- Job: catches offcuts under a laser cutter's bed and lets fume out at its rear; slides out forwards.
- Datum: x from the middle, y from the back of the drawer's front panel, z from the runners' floors.
- Runners: side faces at x = ±317.5; floors reach in to ±297.
- Overhead: strips at z = 58, outside x = ±305, from y = 65.5 back; a frame tube at z = 60, from y = 23.5 to 63.5, its edges rounded to a radius of 5.
- Stop: at y = 483.5, 60 wide, above z = 30.5.
- Fume duct: opening 147 x 47, centred on x = 120, z = 34.5, its mouth at y = 484.5.
- A 340 square beam plate, centred on x = 40, y = 226.5, stands on the floor, its top 18 above it.
- No straight ray from that plate may leave over the front panel.
- Load: 10 kg of hot scrap and the 3 kg plate.
- 300 a year.

A wide, shallow box at 300 a year suits one laser-cut and folded blank. I use 1.5 mm DC01, powder-coated, since the plate takes the beam.

The tray is 632 wide, which leaves 1.5 mm to each runner. Its side and rear walls are 56.5 high, 1.5 under the strips, so it can't tip when pulled out.

The front wall rises to 58 and turns back 60, under the frame tube. That leaves a slot 2 high and, as far as the tube's rounded front edge, 31.5 long, which passes slopes up to 0.063. The flattest ray from the plate's far edge climbs 38.5 in 336.5, or 0.11, so it is caught. The turn-back is bent first, on the flat blank. The bend at the front wall's foot comes last and needs a gooseneck punch, whose throat must clear the lap's edge 80 above its tip.

Thirteen slots of 8 x 40 in the rear wall face the duct. They give 41 cm² for the fume and hold back larger scrap.

The model, in CadQuery:

```python
"""Drawer tray. The fume leaves through the slots of its rear wall; scrap stays behind.
Here y counts from the front panel's front face, so each y is 1.5 more than in the brief."""

import cadquery as cq

SHEET = 1.5  # skins; every bend has an inside radius of one thickness
RELIEF = 1  # each flange ends this far short of the next side's bend
BEND = 2 * SHEET  # outside radius

DEPTH = 750
TUBE = 40
FRAME_IN = 45
CROSS_YS = (FRAME_IN, 465, DEPTH - FRAME_IN)
TRAY_HALF = 316
TRAY_H = 56.5
TRAY_LAP, TRAY_LAP_H = 60, 58  # the tray's front wall turns back under the cross tube, so that no ray reaches the gap over the drawer front
TRAY_END = CROSS_YS[1] + TUBE / 2
SUCTION_AT = (120, 76)

# base flange, up to the bends
base = cq.Workplane("XY", origin=(0, SHEET + BEND, 0)).box(
    2 * (TRAY_HALF - BEND), TRAY_END - SHEET - 2 * BEND, SHEET, centered=(True, False, False)
)

# side walls
sides = (
    cq.Workplane("XZ", origin=(0, TRAY_END - BEND - RELIEF, 0))
    .moveTo(-TRAY_HALF, TRAY_H)
    .lineTo(-TRAY_HALF, BEND)
    .tangentArcPoint((BEND, -BEND))
    .lineTo(TRAY_HALF - BEND, 0)
    .tangentArcPoint((BEND, BEND))
    .lineTo(TRAY_HALF, TRAY_H)
    .lineTo(TRAY_HALF - SHEET, TRAY_H)
    .lineTo(TRAY_HALF - SHEET, BEND)
    .tangentArcPoint((-SHEET, -SHEET))
    .lineTo(-TRAY_HALF + BEND, SHEET)
    .tangentArcPoint((-SHEET, SHEET))
    .lineTo(-TRAY_HALF + SHEET, TRAY_H)
    .close()
    .extrude(TRAY_END - SHEET - 2 * (BEND + RELIEF))
)

# front wall with its lap, and rear wall
ends = (
    cq.Workplane("YZ")
    .moveTo(SHEET + TRAY_LAP, TRAY_LAP_H)
    .lineTo(SHEET + BEND, TRAY_LAP_H)
    .tangentArcPoint((-BEND, -BEND))
    .lineTo(SHEET, BEND)
    .tangentArcPoint((BEND, -BEND))
    .lineTo(TRAY_END - BEND, 0)
    .tangentArcPoint((BEND, BEND))
    .lineTo(TRAY_END, TRAY_H)
    .lineTo(TRAY_END - SHEET, TRAY_H)
    .lineTo(TRAY_END - SHEET, BEND)
    .tangentArcPoint((-SHEET, -SHEET))
    .lineTo(SHEET + BEND, SHEET)
    .tangentArcPoint((-SHEET, SHEET))
    .lineTo(2 * SHEET, TRAY_LAP_H - BEND)
    .tangentArcPoint((SHEET, SHEET))
    .lineTo(SHEET + TRAY_LAP, TRAY_LAP_H - SHEET)
    .close()
    .extrude(TRAY_HALF - BEND - RELIEF, both=True)
)

# slots of the rear wall
slot = cq.Sketch().rect(8, 40).vertices().fillet(2)
slots = (
    cq.Workplane("XZ", origin=(SUCTION_AT[0], TRAY_END, TRAY_H - 25))
    .rarray(11, 1, 13, 1)
    .placeSketch(slot)
    .extrude(SHEET)
)

result = base.union(sides).union(ends).cut(slots)
```
